At the stern of a flooded pool cleaner, a cover has to close the gap between the housing and an oval plate that carries the water fittings. It lets water in and out and keeps leaves out. Origin: floor under the suction tube; x right, y forward, z up, mm.

Inner neighbour: the plate, an oval 38 x 88 centred at x 0, z 73. Its flange, 43.2 x 93.2, has its rear face at y -102. Four catches, 6 wide, stand 0.7 proud of the oval at z 55 and 91, with their front edges just behind y -104.

Outer neighbour: an egg-shaped opening in the housing, x -66 to 46.5, z 23 to 183, with 0.4 to spare. It follows a slanting stern, from y -114 at the bottom to about -208 at the top on the centre line.

The cover goes on from behind, after the housing and before the tail hose, which runs out through its oval opening. It must come off for service. Sun and chlorine; 40,000 yearly.

The inner edge lies up to 104 mm further forward than the rim, so the cover becomes a bowl that runs from the small oval out to the egg-shaped opening. It is 2 to 2.5 mm thick over most of its area and about 4 mm at the lower left of the rim, moulded in ASA for the sun.

The catches decide the fastening. A lip 2 mm thick rims the oval opening, 38.4 x 88.4 mm. It springs about 0.5 mm over each catch and then sits between catches and flange. No screws are needed, and the cover can be prised off again.

Holes of 6.8 mm at 9.6 mm spacing stop leaves and pass water. They lie in up to five rows that follow the oval; a sixth would run into the rim. All of them run straight fore and aft, whatever the slope of the bowl, so plain pins in a mould that opens the same way can form them, slightly tapered for release. At the rim, a face 2.2 mm wide lies flush with the stern.

CAD program (CadQuery, mm):

```python
"""Grille."""

import math
import cadquery as cq

DRAFT = 0.7
SLOPE = math.tan(math.radians(DRAFT))
STERN_ROWS = ((5, -66, -0.12), (16, -100, -0.12), (24, -114, -0.15), (36, -130, -0.26), (58, -148, -0.35), (88, -156, -0.39), (120, -165, -0.37), (150, -183, -0.3), (172, -199, -0.21), (205, -226, -0.08))  # z, y at x = 0, skew
EGG = ((46.5, 78), (46, 105), (40, 136), (27, 168), (0, 183), (-30, 173.5), (-53, 145), (-65, 110), (-66, 80), (-59, 55), (-43, 37), (-21, 26), (0, 23), (19, 27), (34, 38), (43, 56))  # x, z
OVAL_A, OVAL_B, OVAL_Z, OVAL_Y = 20, 45, 73, -104
GRILLE_WALL, GRILLE_BOWL, GRILLE_LIP, LIP_T, FLANGE_W = 2.1, 0.12, 0.8, 2, 1.6
HOLE_D, HOLE_STEP, HOLE_ROWS = 6.8, 9.6, 6


def polar(r, degrees):
    return r * math.cos(math.radians(degrees)), r * math.sin(math.radians(degrees))


def inset(corners, by):
    """The corners moved to the left of their run, which is inward for a counter-clockwise outline."""
    points, moved = [cq.Vector(*c) for c in corners], []
    for k, p in enumerate(points):
        before = (p - points[k - 1]).normalized()
        after = (points[(k + 1) % len(points)] - p).normalized()
        q = p + cq.Vector(-before.y - after.y, before.x + after.x) * (by / (1 + before.dot(after)))
        moved.append((q.x, q.y))
    return moved


def curve(points):
    """A spline through (u, v) points at even parameters."""
    return cq.Edge.makeSpline([cq.Vector(*p) for p in points], parameters=list(range(len(points))))


def loop(points):
    return cq.Edge.makeSpline([cq.Vector(p) for p in points], periodic=True, parameters=list(range(len(points) + 1)))


def stern_line(x):
    return [(y + skew * x, z) for z, y, skew in STERN_ROWS]


def stern_y(x, z):
    """Where the slanted stern lies."""
    line = curve(stern_line(x))
    low, high = 0.0, len(STERN_ROWS) - 1.0
    for _ in range(45):  # the line climbs steadily, so halve the span around z
        middle = (low + high) / 2
        if line.positionAt(middle, mode="parameter").y < z:
            low = middle
        else:
            high = middle
    return line.positionAt((low + high) / 2, mode="parameter").x


def oval(grow):
    return [((OVAL_A + grow) * c, OVAL_Z + (OVAL_B + grow) * s) for c, s in (polar(1, 360 * k / len(EGG)) for k in range(len(EGG)))]


def grille_rings(back):
    """Three rings from the oval to the rim, on the side that shows (back 0) or the hidden one (back 1)."""
    inner, middle, outer = [], [], []
    for (x0, z0), (x1, z1), (xe, ze), (xo, zo) in zip(oval(0), inset(EGG, 2.2), EGG, oval(FLANGE_W)):
        a, b = cq.Vector(x0, OVAL_Y, z0), cq.Vector(x1, stern_y(x1, z1), z1)
        out = cq.Vector(b.x - a.x, 0, b.z - a.z)
        halfway = (a + b) * 0.5 + out * (GRILLE_BOWL * max(z0 - OVAL_Z, 0) / OVAL_B)
        normal = (out.normalized() * (a.y - b.y) + cq.Vector(0, out.Length, 0)).normalized()
        inner.append(a + (cq.Vector(xo, OVAL_Y + LIP_T, zo) - a) * back)
        middle.append(halfway + normal * (GRILLE_WALL * 1.15 * back))
        outer.append(b + (cq.Vector(xe, stern_y(xe, ze) + 2, ze) - b) * back)
    return inner, middle, outer


def ring_skin(rings):
    """The surface through closed rings of points."""
    loops = [loop(ring) for ring in rings]
    if len(loops) == 2:
        return cq.Face.makeRuledSurface(*loops)
    # the side comes first, before any end caps
    return cq.Solid.makeLoft([cq.Wire.assembleEdges([edge]) for edge in loops]).Faces()[0]


def grille_holes():
    centres = []
    inside = cq.Workplane("XY").polyline(inset(EGG, HOLE_D / 2 + 2.2)).close().extrude(1, both=True).val()
    for row in range(HOLE_ROWS):
        line = cq.Edge.makeEllipse(OVAL_B + 10 + 10 * row, OVAL_A + 8 + 9.4 * row)
        length = line.Length()
        for k in range(-20, 21):
            share = (k + 0.5 * (1 - row % 2)) * HOLE_STEP / length
            p = line.positionAt(share % 1)
            if abs(share) < 0.4 and inside.isInside(cq.Vector(p.y, OVAL_Z + p.x, 0)):
                centres.append((p.y, OVAL_Z + p.x))
    return centres


def grille_pins():
    """The holes, drafted toward the side that shows."""
    bowl = ring_skin(grille_rings(0))

    def depth(x, z):
        ray = cq.Edge.makeLine(cq.Vector(x, 0, z), cq.Vector(x, -300, z))
        return sorted(v.Y for v in ray.split(bowl).Vertices())[1]

    return [
        cq.Solid.makeCone(HOLE_D / 2 - 30 * SLOPE, HOLE_D / 2 + 20 * SLOPE, 50, cq.Vector(x, depth(x, z) + 30, z), cq.Vector(0, -1, 0))
        for x, z in grille_holes()
    ]


def grille_blank():
    front, back = grille_rings(0), grille_rings(1)
    edge = [cq.Vector(p.x, p.y - 2, p.z) for p in back[-1]]
    lip_front, lip_back = ([(x, y, z) for x, z in oval(-GRILLE_LIP)] for y in (OVAL_Y, OVAL_Y + LIP_T))
    runs = ([lip_front, front[0]], front, [front[-1], edge], [edge, back[-1]], back[::-1], [back[0], lip_back], [lip_back, lip_front])
    return cq.Solid.makeSolid(cq.Shell.makeShell([ring_skin(run) for run in runs])).fix()


grille = grille_blank().cut(*grille_pins())

result = cq.Workplane(obj=grille)
```
